- Guards the heel of a walking robot's shoe against kicks and scrapes, and gives it a finished look.
- Coordinates in mm from the ankle's roll axis: x forward, y sideways, z up.
- It stands on the foot plate's top, z = −36. The plate's edge runs 3 mm inside the line (−2, ±50), (−40, ±57), (−66, ±48), (−83, ±24).
- The plate has 3.4 mm holes, reached from below, at (−72, 0) and (−36, ±48).
- A rubber instep fills the middle of the shoe, inside the line (8, ±70), (−16, ±42), (−48, ±40), (−60, ±22). The cap stays outside it.
- 800 a year, for left and right feet.

The free strip round the heel is a U, so the cap is one too: hollow, open below, with 2.5 mm walls. PC-ABS takes knocks and paint well. The U is symmetric, so one mould serves both feet.

The base reaches 3 mm past the metal plate, and so meets a kick first. From there the wall leans in slightly over 17 mm, then steeply to a top 30 mm above the plate. Both facets also let the piece leave the mould. The two arms slope down toward the front.

Three 6.2 mm bosses stand inside over the plate's holes. Their 2.4 mm pilots take 2.9 mm tapping screws from below, so no screw shows. The hollow's own corners are rounded with about half the wall, against cracks. The roots of the three bosses are still drawn sharp, and the screws pull on them: before the mould is cut, round the rear one with 0.5 mm and the two side ones with 0.3 mm, since their roots are only 0.7 mm from the wall beside the instep.

CAD program (build123d, mm):

```python
"""Heel cap."""

import math
from collections import defaultdict, namedtuple
from build123d import *

SOLE = -45  # below the ankle roll axis
DRAFT = 1
TAPPING_PILOT = 2.4
TAPPING_BOSS = 6.2
FOOT_OUTLINE = [(138, 21), (114, 41), (76, 52), (56, 50), (26, 44), (-2, 50), (-40, 57), (-66, 48), (-83, 24)]
RUBBER, FOOT_PLATE = 4, 5
FOOT_TOP = SOLE + RUBBER + FOOT_PLATE
FOOT_COVER_SCREWS = {"Toe cap": [(122, 0), (88, 39), (88, -39)], "Heel cap": [(-72, 0), (-36, 48), (-36, -48)]}
TRIM = 2.5
Y = Vector(0, 1, 0)
Z = Vector(0, 0, 1)
CUT, KEEP = Mode.SUBTRACT, Mode.INTERSECT
TAPER = math.tan(math.radians(DRAFT))
CORE_PIN = -0.6 * TAPER


def both_flanks(points):
    """A closed outline from its half, mirrored in the second coordinate."""
    return [*points, *((u, -v) for u, v in reversed(points))]


def outline(points, plane=Plane.XY, radius=0):
    """A polygon on the plane, facing as the plane does, with rounded corners."""
    turn = sum(a[0] * b[1] - a[1] * b[0] for a, b in zip(points, [*points[1:], points[0]]))
    face = Face(Wire.make_polygon(points if turn > 0 else points[::-1]))
    return plane * (face.fillet_2d(radius, face.vertices()) if radius else face)


def side_view(points, y0, y1, radius=0):
    """An outline in (x, z), extruded from y0 to y1."""
    return Solid.extrude(outline(points, Plane.XZ.offset(-y0), radius), Y * (y1 - y0))


def grown(points, by):
    """The polygon with each side moved outward."""
    ring = [Vector(*p) for p in points]
    hand = math.copysign(1, sum(a.cross(b).Z for a, b in zip(ring, ring[1:] + ring[:1])))
    normals = [(b - a).normalized().cross(Z) * hand for a, b in zip(ring, ring[1:] + ring[:1])]
    return [tuple(p + (m + n) * (by / (1 + m.dot(n))))[:2] for p, m, n in zip(ring, normals[-1:] + normals, normals)]


def cone(start, end, diameter, taper=TAPER):
    """A post that widens from its start by the draft."""
    start, end = Vector(start), Vector(end)
    length = (end - start).length
    return Solid.make_cone(diameter / 2, diameter / 2 + length * taper, length, Plane(start, z_dir=end - start))


def flared(points, plane, length, radius=0, angle=DRAFT):
    """An outline on the plane, extruded with sides that lean outward."""
    spread = abs(length) * math.tan(math.radians(angle))
    return faceted(outline(points, plane, radius), outline(grown(points, spread), plane.offset(length), radius and radius + spread))


def faceted(*sections):
    """A body with flat facets through polygons of as many corners."""
    return Solid.make_loft([face.outer_wire() for face in sections], ruled=True)


Moulding = namedtuple("Moulding", "body rooms pins", defaults=[()])


def sharp_edges(shape, way, least=30):
    """The shape's outward (1) or inward (-1) corners, at which its faces turn by more than the least angle."""
    sides = defaultdict(list)
    for face in shape.faces():
        for edge in face.edges():
            sides[edge].append((face.normal_at(edge @ 0.5), edge % 0.5))
    turns = {edge: math.copysign(a.get_angle(b), a.cross(b).dot(along)) for edge, ((a, along), *others) in sides.items() for b, _ in others}
    return ShapeList(edge for edge, turn in turns.items() if way * turn > least)


def shoe_cap(name, line, top, slope):
    """A hollow cap on the foot's rim, inside the line and under the slope."""
    def shape(wall):
        rings = ((0, FOOT_TOP - wall), (1, top - 13 - wall / 2), (12 - wall / 2, top - wall))
        with BuildPart() as cap:
            add(faceted(*(outline(grown(both_flanks(FOOT_OUTLINE), -wall - by), Plane.XY.offset(z)) for by, z in rings)))
            add(flared(grown(line, -wall - 0.7), Plane.XY, SOLE), mode=KEEP)
            add(side_view(grown(slope, wall), -70, 70), mode=CUT)
            if wall:
                offset(amount=wall - TRIM)
            else:
                fillet(sharp_edges(cap.part, -1), TRIM / 2)
        return cap.part

    posts = [cone((x, y, FOOT_TOP), (x, y, 0), TAPPING_BOSS) - pilot for (x, y), pilot in zip(FOOT_COVER_SCREWS[name], foot_pilots(name, 40))]
    return Moulding(shape(0), [shape(TRIM + TRIM / 2) - posts])


HEEL_LINE = both_flanks([(-100, 70), (8, 70), (-16, 42), (-48, 40), (-60, 22)])


def foot_pilots(cover, depth):
    return [cone((x, y, FOOT_TOP - 1), (x, y, FOOT_TOP + depth), TAPPING_PILOT, CORE_PIN) for x, y in FOOT_COVER_SCREWS[cover]]


def heel_cap():
    return shoe_cap("Heel cap", HEEL_LINE, -6, [(-44, -5), (12, -27), (12, 0), (-44, 0)])


moulding = heel_cap()

with BuildPart() as part:
    add(moulding.body)
    for room in moulding.rooms:
        add(room, mode=CUT)

result = part.part
```
